- Lets a person unscrew the lid of a 6-litre liquid tank and lift the tank out, full, with the lid on.
- Datum: centre of the lid's flat top; x across the handle's length.
- Lid: 127 mm in diameter and 4.5 mm thick, with a rounded rim. It can be drilled.
- A filler cap of 34 mm diameter sits at y = -39, a hose fitting of 32 mm at y = 39. Fingers must reach the cap.
- Under the lid, anything beyond 53 mm from the centre meets the gasket.
- Room for three fingers.
- Load: 65 N upward in the middle, and the twist that loosens the lid.
- Sun, wet hands, spray liquid.
- Ten a year.

The handle is a bow with two feet, printed in PETG. It lies on its side in the printer, so the layers follow the bow and lifting doesn't pull them apart.

It is 32 mm wide, which leaves 6 mm to the filler cap. Inside, the opening is 62 mm long and 36 mm high, for three fingers. The feet take M4 screws at x = ±44, so nuts and washers under the lid stay clear of the gasket.

The wall is 3 mm throughout. Along both edges of the top runs a rib 3 mm high with a sloping inner side. The ribs make the grip nearly three times as stiff as the flat strip.

Taken as a simple beam between the legs, the top sees at most 65 x 65/4 = 1.06 N·m. With the ribs that is 21 MPa at their tips, about half the strength of PETG. At each foot, 32.5 N on a lever of 11.5 mm gives 8 MPa.

The model, in FreeCAD:

```python
"""Lid handle."""

import FreeCAD as App
import Part
from FreeCAD import Vector
import math

CLEAR = {2.5: 2.9, 3: 3.4, 4: 4.5, 5: 5.5}
HANDLE_W, HANDLE_T, HANDLE_SPAN, HANDLE_H, HANDLE_RIB, HANDLE_R, HANDLE_FOOT, HANDLE_SCREW = 32, 3, 68, 39, 3, 3, 17, 44
Z = Vector(0, 0, 1)


def bore(shape, at, along, d, depth):
    return shape.cut(Part.makeCylinder(d / 2, depth, at, along))


def bent_section(corners, y):
    """The face of a bent strip at y, from its square corners (x, z, radius)."""
    points = [Vector(x, y, z) for x, z, _ in corners]
    bends = []
    for i, (_, _, r) in enumerate(corners):
        p = points[i]
        u = (points[i - 1] - p).normalize()
        v = (points[(i + 1) % len(points)] - p).normalize()
        middle = p + (u + v) * (r * (1 - 1 / math.sqrt(2)))
        bends.append((p + u * r, middle, p + v * r))
    edges = []
    for i, (start, middle, end) in enumerate(bends):
        edges.append(Part.LineSegment(bends[i - 1][2], start).toShape())
        if corners[i][2] > 0:
            edges.append(Part.Arc(start, middle, end).toShape())
    return Part.Face(Part.Wire(edges))


def hat_line(half, height, foot, t, radius):
    """The outline of a strap with two feet, half wide and height high inside."""
    inner = [(half + t + foot, 0, 0), (half, 0, radius + t), (half, height, radius)]
    outer = [(half + t + foot, t, 0), (half + t, t, radius), (half + t, height + t, radius + t)]
    left = [(-x, z, r) for x, z, r in inner[::-1] + outer]
    return inner + left + outer[::-1]


section = bent_section(hat_line(HANDLE_SPAN / 2 - HANDLE_T, HANDLE_H - HANDLE_T, HANDLE_FOOT, HANDLE_T, HANDLE_R), -HANDLE_W / 2)
handle = section.extrude(Vector(0, HANDLE_W, 0))

rib_half = HANDLE_SPAN / 2 - HANDLE_R - HANDLE_T
profile = [(HANDLE_W / 2, HANDLE_H), (HANDLE_W / 2, HANDLE_H + HANDLE_RIB), (HANDLE_W / 2 - 1.5, HANDLE_H + HANDLE_RIB), (HANDLE_W / 2 - 2 - HANDLE_RIB, HANDLE_H)]
rib = Part.Face(Part.makePolygon([Vector(-rib_half, y, z) for y, z in profile + profile[:1]])).extrude(Vector(2 * rib_half, 0, 0))
handle = handle.multiFuse([rib, rib.mirror(Vector(0, 0, 0), Vector(0, 1, 0))]).removeSplitter()

for s in (-1, 1):
    handle = bore(handle, Vector(s * HANDLE_SCREW, 0, 0), Z, CLEAR[4], HANDLE_T)

result = handle
Part.show(result)
```
